- Carries the load down a prosthetic shin and houses its battery. Datum: knee axis; x forward, y left, z up.
- Above, at z −127: a flat load cell with two M8 screws at x ±10 and two Ø4 dowels at y ±15.
- Below: an ISO 24562 receiver on a dome of R26, centred at z −197 and facing down.
- Battery: 21.6 (x) x 36 x 53.6 mm, fitted from the side, with 1.6 mm for swelling.
- Front: a circuit board 26 x 46 mm on four M2.5 screws at y ±9.3, z −156 and −194, its back at x 19.
- Each side: M3 screws at x ±6, z −135 and −200.5, for lids and covers seated at y ±19.5.
- Room inside the covers: Ø50, narrowing to Ø44.6 at z −210.
- Loads: 1,230 N along the shin with 132 N·m fore and aft; 50 N·m of twist.
- 1,500 a year.

The load runs from a flat top to a round dome, so the blank is a cone, turned from 7075-T6 bar with dome and pyramid in one piece. It tapers from Ø49 to Ø44, and milling adds the rest.

A bay 24 mm wide and 56 mm high runs through from side to side. It takes the battery with 2.4 mm to spare in thickness. Front and rear flats at x ±19 leave walls 7 mm thick, as far apart as the board allows, since they carry the fore-and-aft moment: 132 N·m over 29 mm is 4.5 kN, on about 170 mm² of wall. With the weight that is some 30 MPa, before notch effects.

That already counts a pocket 13 mm wide, which lightens each wall. It leaves a 3 mm web instead of a window, because the web carries the twist.

The two M8 holes end above the bay, whose roof lies 13 mm down. For 12 mm of thread a tap drill goes 14.5 mm deep, plus its point: it would break into the bay and leave sharp edges 1.2 mm from the battery, and too long a screw would pierce it. So these holes are milled with a flat bottom, 12 mm deep, and their threads are milled to 11 mm. That leaves a floor of 1 mm over the bay.

Through the load cell's 10 mm floor, M8 x 20 screws reach 10 mm into the frame, and the drawing must limit their reach to 11 mm. The next length, 25 mm, stops with its head at least 3 mm off its seat. It mustn't be forced, since it could punch through the floor into the battery.

The model, in FreeCAD:

```python
"""Lower frame."""

import math
import FreeCAD as App
import Part
from FreeCAD import Vector

PITCH = {2.5: 0.45, 3: 0.5, 4: 0.7, 5: 0.8, 6: 1, 8: 1.25}
TAP_DRILL = {2.5: 2.05, 3: 2.5, 4: 3.3, 5: 4.2, 6: 5, 8: 6.8}
LEAD = 0.4  # lead-in chamfer of seats and spigots
DOME_R, DOME_FOOT, DOME_TOP = 26, 16, 24
PYRAMID_W, PYRAMID_TOP, PYRAMID_D, PYRAMID_SLOPE, PYRAMID_ROOT = 17.5, 35.5, 21.5, 14, 3.2
CELL_BOTTOM = -127
CELL_X = 19
NOSE_Y = 18
FRAME_BOLTS = [(-10, 0), (10, 0)]
BOLT_THREAD, BOLT_HOLE = 11, 12  # depths; a floor of 1 mm stays over the battery bay, and the screws may reach 11 mm in
FRAME_DOWELS = [(0, -15), (0, 15)]
DOWEL_D = 4
DOWEL_L = 12
FRAME_TOP_D, FRAME_END_D, FRAME_CONE_END, LOWER_DOME = 49, 44, -209, -197
FRAME_FLAT_END, FRAME_SIDE, RECESS_W, RECESS_Z, RECESS_CORNER = -204, 19.5, 25, (-206, -130), 4.2
BAY_W, BAY_Z, BAY_CORNER = 24, (-196, -140), 3.2
FACE_POCKET_W, FACE_POCKET_Z, FACE_POCKET_X = 13, (-202, -143), 15  # it lightens a wall and leaves a web, which carries the twist
BOARD_RELIEF, BOARD_RELIEF_Z, BOARD_RELIEF_R = 0.5, (-187, -163), 4  # air under the power board's tracks: depth, floor and run-out
LID_SCREWS = [(-6, -135), (-6, -200.5)]
POWER_SCREWS = [(y, z) for y in (-9.3, 9.3) for z in (-194, -156)]
COVER_SCREWS = [(24, -78, NOSE_Y), (6, -135, FRAME_SIDE), (6, LID_SCREWS[1][1], FRAME_SIDE)]  # x, z, land
X, Y, Z = Vector(1, 0, 0), Vector(0, 1, 0), Vector(0, 0, 1)


def dome_radius(height):
    return math.sqrt(DOME_R**2 - height**2)


def slab(x, y, z):
    """A box between three pairs of limits."""
    return Part.makeBox(x[1] - x[0], y[1] - y[0], z[1] - z[0], Vector(x[0], y[0], z[0]))


def tapped(d, depth, at, out):
    """A tapped hole; it has its tap drill two pitches deeper. out points out of the work."""
    core, floor = TAP_DRILL[d] / 2, depth + 2 * PITCH[d]
    thread = Part.makeCylinder(d / 2, depth, at, -out)
    drill = Part.makeCylinder(core, floor, at, -out)
    tip = Part.makeCone(core, 0, core * math.tan(math.radians(20)), at - out * floor, -out)
    return thread.multiFuse([drill, tip])


def pyramid_half(z):
    return PYRAMID_W / 2 - (PYRAMID_TOP - z) * math.tan(math.radians(PYRAMID_SLOPE))


def pyramid_flank():
    """What is cut away beside one of the undercut faces, down to its round root."""
    points = [(pyramid_half(DOME_TOP), DOME_TOP), (DOME_R, DOME_TOP), (DOME_R, PYRAMID_TOP), (PYRAMID_W / 2, PYRAMID_TOP)]
    wire = Part.makePolygon([Vector(x, -PYRAMID_D, z) for x, z in points + points[:1]])
    flank = Part.Face(wire).extrude(Vector(0, 2 * PYRAMID_D, 0))
    root = min(flank.Edges, key=lambda e: e.BoundBox.XMax)
    return flank.makeFillet(PYRAMID_ROOT, [root])


def dome():
    """A dome with its pyramid, about the dome's centre."""
    rim = PYRAMID_D / 2
    foot, top = Vector(dome_radius(DOME_FOOT), 0, DOME_FOOT), Vector(rim, 0, dome_radius(rim))
    middle = (DOME_FOOT + top.z) / 2
    lines = Part.makePolygon([
        top,
        Vector(rim, 0, PYRAMID_TOP - LEAD),
        Vector(rim - LEAD, 0, PYRAMID_TOP),
        Vector(0, 0, PYRAMID_TOP),
        Vector(0, 0, DOME_FOOT),
        foot,
    ])
    arc = Part.Arc(foot, Vector(dome_radius(middle), 0, middle), top).toShape()
    solid = Part.Face(Part.Wire(lines.Edges + [arc])).revolve(Vector(), Z, 360)
    flank = pyramid_flank()
    for quarter in range(4):  # the faces for the set screws
        solid = solid.cut(flank.rotated(Vector(), Z, 90 * quarter))
    return solid


def rounded(x, y, z, corner, axis):
    """A box between three pairs of limits, with round corners along an axis."""
    box = slab(x, y, z)
    edges = [e for e in box.Edges if abs(e.tangentAt(e.FirstParameter).dot(axis)) > 0.9]
    return box.makeFillet(corner, edges)


foot = LOWER_DOME - DOME_FOOT
cone = Part.makeCone(FRAME_END_D / 2, FRAME_TOP_D / 2, CELL_BOTTOM - FRAME_CONE_END, Vector(0, 0, FRAME_CONE_END))
end = Part.makeCylinder(FRAME_END_D / 2, FRAME_CONE_END - foot, Vector(0, 0, foot))
under_dome = dome().rotated(Vector(), X, 180).translated(Vector(0, 0, LOWER_DOME))
part = cone.fuse(end).fuse(under_dome).removeSplitter()

across = (-FRAME_TOP_D, FRAME_TOP_D)
cuts = [rounded((-BAY_W / 2, BAY_W / 2), across, BAY_Z, BAY_CORNER, Y)]
for side in (1, -1):
    recess_y = sorted((side * FRAME_SIDE, side * (FRAME_SIDE + 10)))
    cuts.append(rounded((-RECESS_W / 2, RECESS_W / 2), recess_y, RECESS_Z, RECESS_CORNER, Y))
    for x, z, *_ in LID_SCREWS + COVER_SCREWS[1:]:
        cuts.append(tapped(3, 8, Vector(x, side * FRAME_SIDE, z), Vector(0, side, 0)))
    cuts.append(slab(sorted((side * CELL_X, side * FRAME_TOP_D)), across, (FRAME_FLAT_END, 0)))
    pocket_x = sorted((side * FACE_POCKET_X, side * (FACE_POCKET_X + CELL_X)))
    cuts.append(rounded(pocket_x, (-FACE_POCKET_W / 2, FACE_POCKET_W / 2), FACE_POCKET_Z, RECESS_CORNER, X))
run = (BOARD_RELIEF_Z[0] - BOARD_RELIEF_R, BOARD_RELIEF_Z[1] + BOARD_RELIEF_R)
cuts.append(rounded((CELL_X - BOARD_RELIEF, FRAME_TOP_D), across, run, BOARD_RELIEF_R, Y))
for y, z in POWER_SCREWS:
    cuts.append(tapped(2.5, 5.5, Vector(CELL_X, y, z), X))
for x, y in FRAME_BOLTS:
    at = Vector(x, y, CELL_BOTTOM)
    cuts.append(Part.makeCylinder(8 / 2, BOLT_THREAD, at, -Z))  # the thread is milled, since a tap needs a deeper hole
    cuts.append(Part.makeCylinder(TAP_DRILL[8] / 2, BOLT_HOLE, at, -Z))
for x, y in FRAME_DOWELS:
    cuts.append(Part.makeCylinder(DOWEL_D / 2, DOWEL_L / 2 + 1, Vector(x, y, CELL_BOTTOM), -Z))
for tool in cuts:
    part = part.cut(tool)

result = part.removeSplitter()
Part.show(result)
```
